- Deck for a drone's electronics. It also keeps the cameras aligned with each other.
- Coordinates in mm: x across, y back, height from the underside.
- Held down by M3 at (±18, −70.5) and (0, −22), (0, 50), (0, 88).
- Boards on M2.5: (±37, −12 and 38), (±32, −76 and −28), (22, 54 and 84), undersides 6 high.
- Cameras, each with a 6.2 boss and a 1.5 pin 4.7 below it. Front, y −87: x ±52, 11 high; x −10.5, 12 high. Sides, x ±47: y −39 and 79, 15 high. Rear, y 97: x ±38, 15 high. Upward: (±54, 63), 2 high, with the pin in front.
- Battery rails hang below on 2.2 screws at (±36, 0 and 90). They only guide the packs' tops; the packs stand on the chassis.
- Rangefinders, glued outside the walls over 6.2 holes for their plugs: (±47, 21) and (0, 97), 15 high.
- Cables pass the front wall by 10 mm holes at x −32, 12 and 32, 12 high; the last is open above, so that a lead can be laid in. Leads pass by 7 mm holes: the upward cameras' at (±47, 63), 7 high, and the power button's at (22.5, 97), 15 high.
- Vents: 3.2 holes at (±10, 90), under 8 mm membranes.
- Cover screws, M2.5: (±57, −72), (±58, −3), (±60, 41), (±56, 100), 18 high; (±42, −86), 20 high.
- Drain pipes, 6 square, pass at (±65, −56). They come over the side walls at the same y, undersides 15.6 high.
- Shell inside: 132.8 wide.
- Electronics: 0.3 kg.
- 100 yearly.

The load is small; the alignment of the cameras is what counts. If the front pair sat on separate brackets, any shift between them would upset its distance reading. So floor and walls are one piece of 6061, milled from plate, and all the camera seats belong to it.

Floor and walls are 2 mm thick. The walls rise to 20 mm and run round the floor, which they stiffen. The ring is open at one place: in the front wall at x 32 a 4 mm gate runs from the cable hole to the top, and only 5 mm of wall is left above the floor. At the drain pipes the side walls are cut down to 14.2 mm. Each camera has a hole for its boss and a 1.55 mm hole for the pin, which sets it upright. In the walls the boss's hole also passes the plug; the upward cameras have the batteries below them, so their leads go through 7 mm holes in the side walls. The holes for bosses and pins are drilled in a jig.

The boards stand on 6 mm posts, 4 mm above the floor. The eight cover posts outside the walls are 7 mm thick and reach 18 mm. Two more, by the front corners, are joined to the wall by webs. Fields beside the rails are thinned by 0.8 mm from below to save mass. The outline is notched round the drain pipes, with 1.4 mm left for a seal.

CAD program (build123d, mm):

```python
"""Tray. Z = 387 is its underside; x and y are as in the brief."""

import math
from functools import cache
from build123d import *

PLUG_WAY = 6.2
LEAD_HOLE = 7
TRAY_Z = 387
TRAY_FLOOR, TRAY_TOP, TRAY_HALF, TRAY_FRONT, TRAY_REAR, TRAY_POST, BOARD_Z = 389, 407, 47, -87, 97, 405, 393
STEREO_X = 52
STEREO_Z = 398
PILOT_X = -10.5
PILOT_Z = 399
SIDE_EYES, SIDE_RANGER_Y, EYE_Z = (-39, 79), 21, 402
REAR_EYE_X, BUTTON_X, TRAY_WAYS, TRAY_WAY_D, WAY_GATE = 38, 22.5, (-32, 12, 32), 10, 4  # the last way is open above, for the flight lead
UP_EYE = (54, 63)
EYE_PIN, EYE_PIN_D = 4.7, 1.5  # under each camera's boss, it sets the camera upright
COVER_SCREWS, BROW_SCREW = [(57, -72), (58, -3), (60, 41), (56, 100)], (42, -86)
TRAY_VENT = (10, 90)
TRAY_FIELDS, TRAY_RELIEF = [(7, 30, -56, 106), (42, 61, -48, 52)], 0.8  # x and y of the lightened fields on both sides of the rails
TOWER_HEAD = (18, -70.5)
SPINE_HEADS = (-22, 50, 88)
FLIGHT_Y, FLIGHT_SCREW = 13, (37, 25)
VISION_Y, VISION_SCREW, VISION_HEIGHT, SINK_GAP = -52, (32, 24), 6, 1.2  # the gap lies between the vision module and the heat sink above it
SINK_BASE = 1.6
DUCT_SEAL = 1.4
SCUPPER = (65, -56)
SCUPPER_WIDE = 6
SINK_Z = BOARD_Z + VISION_HEIGHT + SINK_GAP
DUCT_Z = SINK_Z + SINK_BASE + DUCT_SEAL
RTK_AT = (22, 69)
RTK_SCREW = 15
RAIL_X = 36
RAIL_SCREWS = (0, 90)
ADD = Mode.ADD
CUT = Mode.SUBTRACT
ALONG_X = Plane.YZ  # sketch in (y, z), heights along +x
ALONG_Y = Plane(origin=(0, 0, 0), x_dir=(0, 0, 1), z_dir=(0, 1, 0))  # sketch in (z, x), heights along +y
FRONT = Plane.XZ  # sketch in (x, z), heights along -y


def both(points):
    """The points and their mirror images across x = 0."""
    return [(side * p[0], *p[1:]) for p in points for side in (1, -1)]


def both_faces(face):
    return [face, face.mirror(Plane.YZ)]


def four(x, y):
    return both([(x, y), (x, -y)])


def outline(*points, r=0):
    """A face through corners (x, y) or (x, y, radius)."""
    corners, edges = [], []
    for k, point in enumerate(points):
        here, radius = Vector(*point[:2]), point[2] if len(point) > 2 else r
        back, on = [(Vector(*points[j % len(points)][:2]) - here).normalized() for j in (k - 1, k + 1)]
        half = math.radians(back.get_angle(on)) / 2
        run, dip = radius / math.tan(half), radius / math.sin(half) - radius
        corners.append((here + back * run, here + (back + on).normalized() * dip, here + on * run) if radius else (here, None, here))
    for (start, middle, end), following in zip(corners, corners[1:] + corners[:1]):
        if middle is not None:
            edges.append(Edge.make_three_point_arc(start, middle, end))
        if (following[0] - end).length > 1e-6:
            edges.append(Edge.make_line(end, following[0]))
    return Face(Wire(edges))


def symmetric(*half, r=0):
    """The outline whose +x half is given."""
    return outline(*half, *[(-p[0], *p[1:]) for p in reversed(half)], r=r)


def rect(x0, x1, y0, y1, r=0):
    return outline((x0, y0), (x1, y0), (x1, y1), (x0, y1), r=r)


def oblong(wide, high, r=0, at=(0, 0)):
    return rect(at[0] - wide / 2, at[0] + wide / 2, at[1] - high / 2, at[1] + high / 2, r)


def disc(d, at=(0, 0)):
    return Face(Wire.make_circle(d / 2, Plane((*at, 0))))


def discs(d, points):
    return [disc(d, p) for p in points]


def pad(sketch, z0, z1, on=Plane.XY, mode=ADD):
    """Extrudes one face or several between two heights over a plane."""
    faces = sketch if isinstance(sketch, list) else [sketch]
    extrude([on.offset(z0) * face for face in faces], amount=z1 - z0, dir=on.z_dir, mode=mode)


def pocket(sketch, z0, z1, on=Plane.XY):
    pad(sketch, z0, z1, on, CUT)


def holes(d, points, z0, z1, on=Plane.XY):
    pad(discs(d, points), z0, z1, on, CUT)


def spin(profile, on=Plane.XY, at=((0, 0),), mode=ADD):
    """Revolves a profile of (radius, height) corners about the plane's normal, at each of the points."""
    solid = Solid.revolve(Plane.XZ * outline(*profile), 360, Axis.Z)
    add([on.location * Pos(*p) * solid for p in at], mode=mode)


PITCHES = {2: 0.4, 2.5: 0.45, 3: 0.5, 4: 0.7}


def tapped(d, points, top, depth, on=Plane.XY, way=-1):
    """Blind metric threads from the face at that height, with the tap drill's run-out below them."""
    end, floor = top + way * depth, top + way * (depth + 2 * PITCHES[d])
    spin([(0, top), (d / 2, top), (d / 2, end), ((d - PITCHES[d]) / 2, end), ((d - PITCHES[d]) / 2, floor), (0, floor)], on, points, CUT)


def tray_posts():
    """Under the flight board, the vision module and the RTK receiver."""
    return [(x, FLIGHT_Y + y) for x, y in four(*FLIGHT_SCREW)] + [(x, VISION_Y + y) for x, y in four(*VISION_SCREW)] + [(RTK_AT[0], RTK_AT[1] + way * RTK_SCREW) for way in (1, -1)]


def tray_plan():
    """It is notched round the scuppers."""
    (x, y), half = SCUPPER, SCUPPER_WIDE / 2 + DUCT_SEAL
    return symmetric((57.5, TRAY_FRONT), (65, -78), (65, y - half), (x - half, y - half, 2.5), (x - half, y + half, 2.5), (65, y + half), (65, 106), (56, 114), r=1)


def tray_leads():
    """The inner ends of the holes for the upper cameras' and the button's leads; Z runs outward."""
    return [Plane((side * (TRAY_HALF - 2), UP_EYE[1], BOARD_Z + 1), x_dir=(0, side, 0), z_dir=(side, 0, 0)) for side in (1, -1)] + [Plane((BUTTON_X, TRAY_REAR - 2, EYE_Z), x_dir=(-1, 0, 0), z_dir=(0, 1, 0))]


def tray_eyes():
    """The seats of the cameras on the tray: Z along the line of sight, the locating pin toward -Y."""
    sides = [Plane((side * TRAY_HALF, y, EYE_Z), x_dir=(0, side, 0), z_dir=(side, 0, 0)) for side in (-1, 1) for y in SIDE_EYES]
    rear = [Plane((x, TRAY_REAR, EYE_Z), x_dir=(-1, 0, 0), z_dir=(0, 1, 0)) for x in (-REAR_EYE_X, REAR_EYE_X)]
    front = [FRONT.offset(-TRAY_FRONT).shift_origin((x, TRAY_FRONT, z)) for x, z in ((-STEREO_X, STEREO_Z), (STEREO_X, STEREO_Z), (PILOT_X, PILOT_Z))]
    return [Plane((x, y, TRAY_FLOOR)) for x, y in both([UP_EYE])] + sides + rear + front


@cache
def make_tray():
    """Carries the avionics, and holds the stereo pairs on one stiff piece"""
    with BuildPart() as tray:
        pad(tray_plan(), TRAY_Z, TRAY_FLOOR)
        pad(symmetric((57, TRAY_FRONT), (57, TRAY_FRONT + 2), (TRAY_HALF, TRAY_FRONT + 2, 2.5), (TRAY_HALF, TRAY_REAR, 2)), TRAY_FLOOR, TRAY_TOP)
        pocket(rect(2 - TRAY_HALF, TRAY_HALF - 2, TRAY_FRONT + 2, TRAY_REAR - 2, 5), TRAY_FLOOR, TRAY_TOP)
        pad(discs(7, both(COVER_SCREWS)), TRAY_FLOOR, TRAY_POST)
        pad(discs(6, tray_posts()), TRAY_FLOOR, BOARD_Z)
        (x, y), wall = BROW_SCREW, TRAY_HALF - 2
        pad(both_faces(disc(6, BROW_SCREW)) + both_faces(outline((x, y), (wall + 1, y), (wall + 1, y + 7), (wall, y + 7), (wall, y + 3, 2.5), (x, y + 3))), TRAY_Z, TRAY_TOP)
        tapped(2.5, both(COVER_SCREWS), TRAY_POST, 7)
        tapped(2.5, both([BROW_SCREW]), TRAY_TOP, 7)
        pocket([oblong(12, SCUPPER_WIDE + 2, 0, (x, SCUPPER[1])) for x in (-TRAY_HALF, TRAY_HALF)], DUCT_Z - 2, TRAY_TOP)
        pocket([face for field in TRAY_FIELDS for face in both_faces(rect(*field, 6.5))], TRAY_Z, TRAY_Z + TRAY_RELIEF)
        holes(2.5, tray_posts(), TRAY_Z, BOARD_Z)
        holes(3.2, both([TOWER_HEAD]) + [(0, y) for y in SPINE_HEADS], TRAY_Z, TRAY_FLOOR)
        holes(2.4, both([(RAIL_X, y) for y in RAIL_SCREWS]), TRAY_Z, TRAY_FLOOR)
        for eye in tray_eyes():
            pocket([disc(PLUG_WAY), disc(EYE_PIN_D + 0.05, (0, -EYE_PIN))], -2, 0, eye)
        holes(3.2, both([TRAY_VENT]), TRAY_Z, TRAY_FLOOR)  # under membranes
        holes(TRAY_WAY_D, [(x, PILOT_Z) for x in TRAY_WAYS], -TRAY_FRONT - 2, -TRAY_FRONT, FRONT)  # air and cables
        pocket(oblong(WAY_GATE, 4, 0, (TRAY_WAYS[-1], TRAY_FRONT + 1)), PILOT_Z + 4, TRAY_TOP)
        holes(PLUG_WAY, [(EYE_Z, 0)], TRAY_REAR - 2, TRAY_REAR, ALONG_Y)
        for side in (1, -1):
            holes(PLUG_WAY, [(SIDE_RANGER_Y, EYE_Z)], side * (TRAY_HALF - 2), side * TRAY_HALF, ALONG_X)
        for way in tray_leads():
            holes(LEAD_HOLE, [(0, 0)], 0, 2, way)
    return tray.part


result = make_tray()
```
